In the swivel of a vacuum gripper, a hollow spindle of 45 mm hangs by a retaining ring above a ball bearing of 45 x 58 x 7 mm, and something must pass the hanging load of 450 N from ring to bearing. The bearing is a sealed 6809: its inner ring is about 49 mm across at its face and turns with the spindle, while the outer ring and the seals stand still; the retaining ring's two lugs reach out to a circle of about 56 mm, and the height of its groove in the spindle can still be chosen. It is needed 60 times a year and sits next to the dusty suction air.

Laid straight on the bearing, the retaining ring's lugs would reach 3.5 mm past the inner ring and rub on the seal and the outer ring. A plain spacer that touches only the inner ring cures this.

Its outside is 48 mm, which stays 0.5 mm inside the inner ring's edge. At 50 mm it would overhang that edge by about 0.5 mm all round, and only the chamfer would keep it off the seal. The bore is 45.1 mm, so it slides over the spindle and stays centred. At 3 mm thick it holds the lugs well clear of the part that stands still, and it is stout enough to face accurately.

After the 0.5 mm chamfers a contact face of about 66 mm² is left, so 450 N presses with only 7 MPa, very little for steel. It is parted from C45 tube, faced to length and blackened. A stamped washer would need a tool that 60 pieces can't repay.

The part in build123d (millimetres):

```python
"""Swivel shim. Bears on the inner ring alone, and keeps the retaining ring's lugs off the outer one."""

from math import hypot
from build123d import *

SWIVEL_BEARING = (45, 58, 7)
SHIM_D = 48  # inside the inner ring's edge, which is about 49 across
SHIM_T = 3


def polygon(points, plane=Plane.XY):
    with BuildSketch(plane) as sketch:
        with BuildLine():
            Polyline(*points, close=True)
        make_face()
    return sketch.sketch


def lathe_section(outside, inside=None, edge=0.5):
    """Half the section of a turned piece. Each side is z, diameter, z, diameter ... z from the bottom up; every edge that stands out is chamfered, but not a groove's."""
    def side(run, sign):
        z, d = run[::2], run[1::2]
        groove = [0 < k < len(d) - 1 and sign * d[k] < min(sign * d[k - 1], sign * d[k + 1]) for k in range(len(d))]
        points = []
        for k, size in enumerate(d):
            for end, other, way in ((z[k], k - 1, 1), (z[k + 1], k + 1, -1)):
                step = sign * (size - d[other]) / 2 if 0 <= other < len(d) else 9
                if size and step > 0 and not (0 <= other < len(d) and groove[other]):
                    c = min(edge, step / 2 if step > 0.6 else step)
                    points += [(size / 2 - sign * c, end), (size / 2, end + way * c)][::way]
                else:
                    points.append((size / 2, end))
        return [p for p, q in zip(points, [None, *points]) if q is None or hypot(p[0] - q[0], p[1] - q[1]) > 1e-6]
    return polygon(side(outside, 1) + side(inside or (outside[0], 0, outside[-1]), -1)[::-1], Plane.XZ)


outside = SHIM_D
bore = SWIVEL_BEARING[0] + 0.1
length = SHIM_T

with BuildPart() as part:
    revolve(lathe_section((-length / 2, outside, length / 2), (-length / 2, bore, length / 2)), Axis.Z)

result = part.part
```
